This clamp holds the backing line's flange against the outlet of a vacuum pump. Users change the line themselves, and its far end may already be fitted. Sizes are from the port's axis and its flat metal face, seen from the front.

- Screws: two M5 threads in the face, 23 mm either side of the axis, on a line that rises 23° to the right
- Flange: KF 16, 30 mm in diameter; the edge of its back lies 6.9 mm from the face and slopes outward at 15° to a tube of up to 20 mm
- Seal: 5 mm cord, to be pressed to 3.9 mm and no further
- Room: a ledge 20 mm above the axis, the floor 25 mm below it, and a 26 mm knob centred 45 mm to the right and 6 mm below
- Load: the force of the squeezed seal, and tugs on the hose
- Room air up to 35 °C
- 1,500 a year, without using the maker's scarce milling hours

Since the line's far end may be fitted, the clamp has to go on from the side. A slot about 21 mm wide, open at one edge, passes the 20 mm tube.

Its arms reach about 8.5 and 12 mm past the line of the screws. The sloping seat therefore presses the flange on both sides of that line and does not tip it. The feet stand on the port face and the seat begins 6.9 mm above it, so tightening stops at the right squeeze of the seal.

Glass fibre stiffens the nylon over the 46 mm between the screws, and moulding takes no milling hours. The underside is hollow, with a wall about 2.5 mm thick at the foot and solid posts around the screws. Above the flange's edge the roof is 4.1 mm thick.

Hollow, seat and screw holes all open towards the port, so one straight core forms them. The outside has 1° of draft. The hollow has 4°, because its core runs past the part and must close on the cavity without rubbing.

The part in build123d (millimetres):

```python
"""Outlet claw, drawn from the port's axis and face with its screws along x. On the pump it is turned 23 degrees anticlockwise, seen from the front."""

from math import radians, tan
from build123d import *

KF_R = 15
KF_RIM = 3
KF_TUBE = 10
KF_WEB = 3.9
KF_SLOPE = tan(radians(15))
CLAW_BOLT = 23
CLAW_H = 11
DRAFT = 1
SHUT_OFF = 4  # draft of the claw's hollow, whose core runs on beyond it and shuts on the cavity
CLAW = [(-9, -19.5, 10), (9, -19.5, 10), (29.5, -8.5, 12), (29.5, 8.5, 7), (10.3, 8.5, 4), (10.3, -10.3, 10), (-10.3, -10.3, 10), (-10.3, 12, 4),
        (-18.5, 12, 3), (-18.5, 6, 1.5), (-29.5, 6, 3), (-29.5, -8.5, 12)]
CLAW_HOLLOW = [(-8.5, -17, 8), (8.5, -17, 8), (25, -8, 1), (25, -5.2, 1), (17.5, -5.2, 5), (17.5, 5.2, 5), (35, 5.2), (35, 15),
               (-35, 15), (-35, 5.2), (-17.5, 5.2, 5), (-17.5, -5.2, 5), (-25, -5.2, 1), (-25, -8, 1)]
BASED = (Align.CENTER, Align.CENTER, Align.MIN)


def outline(corners):
    """The face inside these corners."""
    with BuildSketch() as sketch:
        with BuildLine():
            Polyline([c[:2] for c in corners], close=True)
        make_face()
        for x, y, radius in (c for c in corners if len(c) == 3):
            fillet(sketch.vertices().sort_by_distance((x, y, 0))[0], radius)
    return sketch.face()


def drafted(corners, height, angle=DRAFT):
    """A moulded prism that narrows upward."""
    with BuildPart() as part:
        extrude(outline(corners), height)
        draft(part.faces().filter_by(Axis.Z, reverse=True), Plane.XY, angle)
    return part.part


def claw_core():
    """Hollow, seat and screw holes of the claw."""
    seat = KF_WEB + KF_RIM
    with BuildPart() as part:
        add(drafted(CLAW_HOLLOW, seat, SHUT_OFF))
        with Locations((0, 0, seat)):  # bears on the 15 degree back of a DN 16 KF flange
            Cone(KF_R, KF_TUBE, (KF_R - KF_TUBE) * KF_SLOPE, align=BASED)
        with BuildSketch():
            with PolarLocations(CLAW_BOLT, 2):
                Circle(2.9)
        extrude(amount=CLAW_H, taper=DRAFT)
    return part.part


with BuildPart() as part:
    add(drafted(CLAW, CLAW_H))
    add(claw_core(), mode=Mode.SUBTRACT)

result = part.part
```
